- Job: hold the chassis end of a lower suspension link below the frame, and one corner of the cabin floor above it.
- Datum: x along the car from the piece's own middle, y outward from the car's centreline, z up.
- Frame: a flat rail face at y 17 with its lower edge at z 27.8. Two M1.6 screws enter it at x ±3.7, z 30.
- Link: the ball's centre is at x 0, y 14.3, z 25.3. Its stud has a 2 mm long M1.6 thread and seats 2.7 mm from the ball's centre.
- Floor: a boss with its underside at z 33.2 and an M2 thread at y 21, screwed from below.
- Loads: 21 N along x at the ball when a wheel jams; a quarter of a 100 g body on the floor screw.
- Four corners of the car, 1,200 a year.

Two jobs at right angles call for an angle piece. It is milled from 6061-T6, because the stud's thread needs more depth than the plate has.

- The upright is 1.5 mm thick and 11.4 mm wide across the two screws. Below the rail it narrows to a 4.4 mm leg that ends round the stud.
- The ball stands 3.45 mm from the middle of the plate. The jam load therefore twists the leg by 21 × 3.45 = 72 N mm, about 27 MPa in a 4.4 by 1.5 mm section.
- A 3.8 mm boss stands 0.5 mm proud of the outside, so that all 2 mm of the stud's thread engages.
- The 5.2 mm wide tab has its top at z 33.2, against the floor's boss. Its 2.2 mm hole passes the M2 screw.
- The shape is symmetrical about x 0, so one piece fits all four corners.

CAD program (build123d, mm):

```python
"""Link hanger. Carries a lower link's ball below the rail, and the floor pan on its tab."""

from build123d import *

M16 = 1.6
M16_CLEAR = 1.8
M2_CLEAR = 2.2
RAIL_IN, END_RAIL_T, CENTRE_RAIL_T = 13.5, 2, 1.5
RAIL_OUT = RAIL_IN + END_RAIL_T
CENTRE_OUT = RAIL_OUT + CENTRE_RAIL_T
RAIL_BOTTOM = 27.8
HANGER_T, HANGER_TOP, HANGER_SCREW_X, HANGER_SCREW_Z, HANGER_TAB_W = 1.5, 33.2, 3.7, 30, 5.2
LOWER_PIVOT_Z, HANGER_BOSS_D = 25.3, 3.8
PAN_SCREW_Y = 21
STUD_THREAD = 2
CUT = Mode.SUBTRACT


def side(y):
    """Sketch in x and z; extrudes toward -y."""
    return Plane.XZ.offset(-y)


def level(z):
    """Sketch in x and y; extrudes toward +z."""
    return Plane.XY.offset(z)


def outline(*corners):
    """A sketch through corners (u, v), or (u, v, radius) where one is rounded."""
    if sum(a[0] * b[1] - a[1] * b[0] for a, b in zip(corners, corners[1:] + corners[:1])) < 0:
        corners = corners[::-1]
    with BuildSketch() as sketch:
        Polygon(*[c[:2] for c in corners], align=None)
        for c in corners:
            if len(c) > 2:
                fillet(sketch.vertices().sort_by_distance((c[0], c[1], 0))[0], c[2])
    return sketch.sketch


def circles(d, *centres):
    with BuildSketch() as sketch:
        with Locations(*centres or [(0, 0)]):
            Circle(d / 2)
    return sketch.sketch


def block(u0, u1, v0, v1, r=None):
    return outline(*[(u, v, r) if r else (u, v) for u, v in ((u0, v0), (u1, v0), (u1, v1), (u0, v1))])


def holes(plane, centres, d, depth):
    extrude(plane * circles(d, *centres), amount=depth, mode=CUT)


face, half = CENTRE_OUT + HANGER_T, HANGER_SCREW_X + 2
with BuildPart() as hanger:
    extrude(side(face) * outline((-half, HANGER_TOP), (-half, RAIL_BOTTOM, 1.5), (-2.2, 26.6, 1.6), (-2.2, LOWER_PIVOT_Z - 2.2, 2), (2.2, LOWER_PIVOT_Z - 2.2, 2),
                                 (2.2, 26.6, 1.6), (half, RAIL_BOTTOM, 1.5), (half, HANGER_TOP)), amount=HANGER_T)
    extrude(level(HANGER_TOP) * block(-HANGER_TAB_W / 2, HANGER_TAB_W / 2, face, PAN_SCREW_Y + HANGER_TAB_W / 2), amount=-HANGER_T)
    holes(side(face), [(k * HANGER_SCREW_X, HANGER_SCREW_Z) for k in (-1, 1)], M16_CLEAR, HANGER_T)
    extrude(side(CENTRE_OUT) * circles(HANGER_BOSS_D, (0, LOWER_PIVOT_Z)), amount=-STUD_THREAD)  # takes the stud's whole thread
    holes(side(CENTRE_OUT), [(0, LOWER_PIVOT_Z)], M16, -STUD_THREAD)
    holes(level(HANGER_TOP), [(0, PAN_SCREW_Y)], M2_CLEAR, -HANGER_T)

result = hanger.part
```
